Liquid that gets into a laboratory machine from above must not fall on its mains power supply. The supply lies on the floor, 159 mm wide, 97 deep and 30 high, with its rear side 7.5 mm in front of the rear panel; its vents on top need air. Two M4 screws come through the rear panel 120 mm apart, 36 above the floor and centred on the supply. A mains inlet reaches inward from the panel, starting 54 above the floor. The part carries no load but its own weight, and 300 are made a year.

One bend makes both roof and bracket. The part is laser-cut from 2 mm DC01 and zinc plated, with a short foot against the rear panel and a roof folded forward from it. The foot has 5.4 mm holes for pressed-in M4 nuts, so the screws can be driven from outside.

The roof is 168 mm wide, 4.5 mm more than the supply on each side, and ends 5.5 mm in front of it. It falls 5° toward the front, so liquid runs away from the panel and drops ahead of the supply.

At its highest the roof is 48 mm above the floor, 6 mm below the inlet. Over the supply's front edge it still leaves 7 mm for air, and the sides and front are open.

CAD program (CadQuery, mm):

```python
"""Drip shield. The floor's upper face lies at z = 14 and the rear panel's inner face at x = 294; the front is toward -x."""

import math
import cadquery as cq

SIDES = (-1, 1)
CLINCH_HOLE = {3: 4.2, 4: 5.4, 5: 6.4}
SHEET = 2  # bend radius = thickness
REAR_PANEL_X = 294
SHIELD_Z, SHIELD, SHIELD_FALL = 58, (168, 106, 16), 5  # roof over the supply: height of its fold; width, length and foot; slope


def polar(radius, angle, centre=(0, 0)):
    return (centre[0] + radius * math.cos(math.radians(angle)), centre[1] + radius * math.sin(math.radians(angle)))


SHIELD_SCREWS = [(s * 60, SHIELD_Z - SHIELD[2] / 2) for s in SIDES]


def make_drip_shield():
    """A roof over the supply's vents and terminals; it sheds forward onto the floor."""
    wide, long, foot = SHIELD
    angle = 90 + SHIELD_FALL
    bend = (0, 2 * SHEET)
    inner, outer = polar(SHEET, angle - 90, bend), polar(2 * SHEET, angle - 90, bend)
    # section with its x axis up and its y axis toward the front
    section = cq.Plane(origin=(REAR_PANEL_X, 0, SHIELD_Z), xDir=(0, 0, 1), normal=(0, -1, 0))
    shield = (
        cq.Workplane(section)
        .moveTo(-foot, 0)
        .lineTo(0, 0)
        .threePointArc(polar(2 * SHEET, angle / 2 - 90, bend), outer)
        .lineTo(*polar(long, angle, outer))
        .lineTo(*polar(long, angle, inner))
        .lineTo(*inner)
        .threePointArc(polar(SHEET, angle / 2 - 90, bend), (0, SHEET))
        .lineTo(-foot, SHEET)
        .close()
        .extrude(wide / 2, both=True)
    )
    holes = (
        cq.Workplane("YZ", origin=(REAR_PANEL_X + SHEET, 0, 0))
        .pushPoints(SHIELD_SCREWS)
        .circle(CLINCH_HOLE[4] / 2)
        .extrude(-2 * SHEET)
    )
    return shield.cut(holes)


result = make_drip_shield()
```
